- Connects the earth stab of a 100 A busway plug to the earth wire's lug, and bonds both to the steel box.
- It lies on the inside of the box's back. Datum: the stab's M6 bolt.
- The stab passes through a window in the back, 26.5 mm along the box by 22.4 mm, which must be shut.
- M5 studs stand 22 mm either side of the datum, along the box. They are clinched into the back, which is painted, and take serrated flange nuts.
- The lug sits on an M6 stud, 65 mm toward the cable end and 82.5 mm down. It is 18 mm wide. Its body starts 8 mm beyond the stud toward the cable end, with the wire 11.5 mm above its seat. It must not turn when the wire is clamped.
- Room: a pan leaves 12.5 mm over the back, down to 53 mm below the datum. An insulating block stands from 29 mm toward the cable end to 55 mm the other way, from 77 mm down.
- Fault: 25 kA, taken as one 60 Hz cycle.
- Dry, indoors; 2,000 a year.

A fault sets the section. The strap is copper, 16 x 3 mm, and narrows to 10.5 x 3 = 31.5 mm² beside an M5 hole. One cycle at 25 kA warms that neck by 1.72e-8 x (25,000 / 31.5e-6)² x 0.017 / 3.45e6, about 53 K, which copper stands easily.

The strap runs flat under the pan, turns down 42 mm from the stab, and so passes the insulating block with 5 mm to spare. Around the stab it widens to a 30.5 x 26.4 mm pad, which overlaps the window by 2 mm on every side.

At the lug, two cheeks are bent up 18.4 mm apart. They flank the 18 mm body and stop it turning. At 18 mm high they reach past the wire's axis, which is 14.5 mm above the back.

Laser cutting and one bend line make it without special tools. Silver plating keeps the contact faces good. The box is painted, so its bond runs not through the strap's underside but through the two clinched M5 studs and their serrated nuts. The studs' threads must be masked when the box is painted.

CAD program (CadQuery, mm):

```python
"""Earth strap. Links the earth stab to its lug; a pad shuts the stab's window, and two cheeks key the lug.

The origin is the middle of the back's inner face, so the stab's bolt stands at x = 100, y = 12.5.
x runs away from the cable end, y up and z off the back.
"""

import cadquery as cq

HEAVY = 3
HEAVY_R = 3
PLAY = 0.2
M5_HOLE = 5.5
M6_HOLE = 6.4
BREAKER_Z = 12.5
POCKET = (26.5, 22.4)
STRAP_W = 16
STRAP_R = 4
STRAP_END = 7.5
LUG_W = 18
LUG_KEY_X = -20  # the cheeks' place, from the lug's stud
EARTH_STAB, EARTH_STUDS, EARTH_PAD = (100, BREAKER_Z), [(22, 0), (-22, 0)], 34
EARTH_LUG, EARTH_RUN_X, EARTH_CHEEK_H = (35, -70), 58, 18


def shifted(points, dx, dz):
    return [(x + dx, z + dz) for x, z in points]


BOTTOM = (True, True, False)
near = cq.selectors.NearestToPointSelector

(x, z), (lug_x, lug_z), cheek = EARTH_STAB, EARTH_LUG, EARTH_LUG[0] + LUG_KEY_X

# The cheeks: a bent plate, open in the middle for the lug
back, front = cheek - HEAVY / 2, cheek + HEAVY / 2
cheeks = (
    cq.Workplane("XZ", origin=(0, lug_z, 0))
    .polyline([
        (lug_x, 0), (back, 0), (back, EARTH_CHEEK_H),
        (front, EARTH_CHEEK_H), (front, HEAVY), (lug_x, HEAVY),
    ])
    .close()
    .extrude(EARTH_PAD / 2, both=True)
    .edges(near((back, lug_z, 0))).fillet(HEAVY_R + HEAVY)
    .edges(near((front, lug_z, HEAVY))).fillet(HEAVY_R)
    .cut(
        cq.Workplane(origin=(cheek, lug_z, 0))
        .box(4 * HEAVY, LUG_W + 2 * PLAY, EARTH_CHEEK_H, centered=BOTTOM)
    )
)

# The flat run from the stab to the lug
end = x + EARTH_STUDS[0][0] + STRAP_END
half = STRAP_W / 2
left, right = EARTH_RUN_X - half, EARTH_RUN_X + half
run = (
    cq.Workplane()
    .polyline([
        (end, z + half), (left, z + half), (left, lug_z + half), (lug_x, lug_z + half),
        (lug_x, lug_z - half), (right, lug_z - half), (right, z - half), (end, z - half),
    ])
    .close()
    .extrude(HEAVY)
    .edges(near((left, z + half, HEAVY / 2)) + near((right, lug_z - half, HEAVY / 2)))
    .fillet(STRAP_R + STRAP_W)
    .edges(near((right, z - half, HEAVY / 2)) + near((left, lug_z + half, HEAVY / 2)))
    .fillet(STRAP_R)
)

# The pad over the stab's window
pad = (
    cq.Workplane(origin=(x, z, 0))
    .box(POCKET[0] + 4, POCKET[1] + 4, HEAVY, centered=BOTTOM)
    .edges("|Z").fillet(2)
)

bolts = cq.Workplane().pushPoints([EARTH_STAB, EARTH_LUG]).circle(M6_HOLE / 2).extrude(HEAVY)
studs = cq.Workplane().pushPoints(shifted(EARTH_STUDS, x, z)).circle(M5_HOLE / 2).extrude(HEAVY)

result = run.union(pad).union(cheeks).cut(bolts).cut(studs)
```
